- Job: the swinging arm that carries a patrol robot's front castor rocker. 50 a year, indoors.
- Datum: the arm's pivot axis, which runs across the robot. All mounting faces lie in one plane 12.5 mm below it, 67 mm above the floor.
- Pivot hub: foot 80 wide × 44 long, centred on the axis, with four M6 threads at ±26 across, ±14 fore and aft. Two more M6 screws for a crank pass up through it on the centre line, at ±12.
- Rocker lugs: feet 40 wide × 12, centred 58.8 and 153.2 ahead, each with two M6 threads at ±12 across.
- Two rubber stops, 30 across, with M8 × 10 studs: 106 ahead, ±42 across.
- Load: 640 N upward, the robot's whole weight as it tips forward, acting up to 136 ahead.
- Room: a slot 82 wide from 26 behind the axis to 63 ahead; then ±80 across. Cover 170 ahead. Keep 50 above the floor when level.

Every neighbour sits on one plane, so a flat plate does the whole job, and a laser cuts it without a tool. I take S235, 8 mm thick, which also gives the M8 studs 8 mm of thread.

The worst section is the hub's front screw row, 14 mm ahead of the pivot. The moment there is 640 N × 122 mm = 78 N·m. Three holes leave about 56 mm of the 76 mm width, so the stress is near 131 MPa against a yield of 235.

The outline follows what stands on it. It is 76 mm wide in the slot, which leaves 3 mm each side, widens to 120 mm under the rubber stops, and narrows to 52 mm at its front edge. Lugs and hub are screwed from below through 6.6 mm holes. These are drilled in a jig with the two M8 threads, and the plate is powder coated.

The model, in FreeCAD:

```python
"""Nose arm. The origin lies 62 mm behind the pivot axis and 20.5 mm below it, on the plate's underside; the front is toward -y, and z is up."""

import FreeCAD as App
import Part
from FreeCAD import Vector

SIDES = (1, -1)
CLEAR = {3: 3.4, 4: 4.5, 5: 5.5, 6: 6.6, 8: 9}  # ISO 273 clearance holes
PLATE_T = 8
ROCKER_Y = -168
ARM_W = 80
TAIL_PIVOT_Y = 62
NOSE_PIVOT_Y = -TAIL_PIVOT_Y
NOSE_HUB_L = 44
NOSE_HUB_SCREW = (26, 14)
NOSE_HALF = [(26, -222), (60, -188), (60, -148), (38, -134), (38, NOSE_PIVOT_Y + NOSE_HUB_L / 2)]
LUG_T = 12
LUG_SCREWS = 24
LUG_GAP = 1.2
LUG_OFFSET = ARM_W / 2 + LUG_GAP + LUG_T / 2
BUFFER_X = 42


def corners(half_x, half_y):
    return [(sx * half_x, sy * half_y) for sy in SIDES for sx in SIDES]


def bores(d, depth, face, spots):
    """Drilled or tapped holes at spots of a face."""
    return [Part.makeCylinder(d / 2, depth, face + Vector(x, y, -depth)) for x, y in spots]


LUG_SPOTS = [(s * LUG_SCREWS / 2, ROCKER_Y + side * LUG_OFFSET) for side in SIDES for s in SIDES]
EAR_SPOTS = [(0, s * LUG_SCREWS / 2) for s in SIDES]
BUFFER_SPOTS = [(BUFFER_X, ROCKER_Y), (-BUFFER_X, ROCKER_Y)]
NOSE_BORES = (bores(8, PLATE_T + 3, Vector(0, 0, PLATE_T), BUFFER_SPOTS)
              + bores(CLEAR[6], PLATE_T + 2, Vector(0, 0, PLATE_T), LUG_SPOTS)
              + bores(CLEAR[6], PLATE_T + 2, Vector(0, NOSE_PIVOT_Y, PLATE_T), corners(*NOSE_HUB_SCREW) + EAR_SPOTS))

points = [Vector(x, y, 0) for x, y in NOSE_HALF + [(-x, y) for x, y in reversed(NOSE_HALF)]]
outline = Part.Face(Part.makePolygon(points + points[:1]))
arm = outline.extrude(Vector(0, 0, PLATE_T))
upright = [e for e in arm.Edges if abs(e.CenterOfMass.z - PLATE_T / 2) < 0.01]
arm = arm.makeFillet(4, upright)
arm = arm.cut(NOSE_BORES)

result = arm
Part.show(result)
```
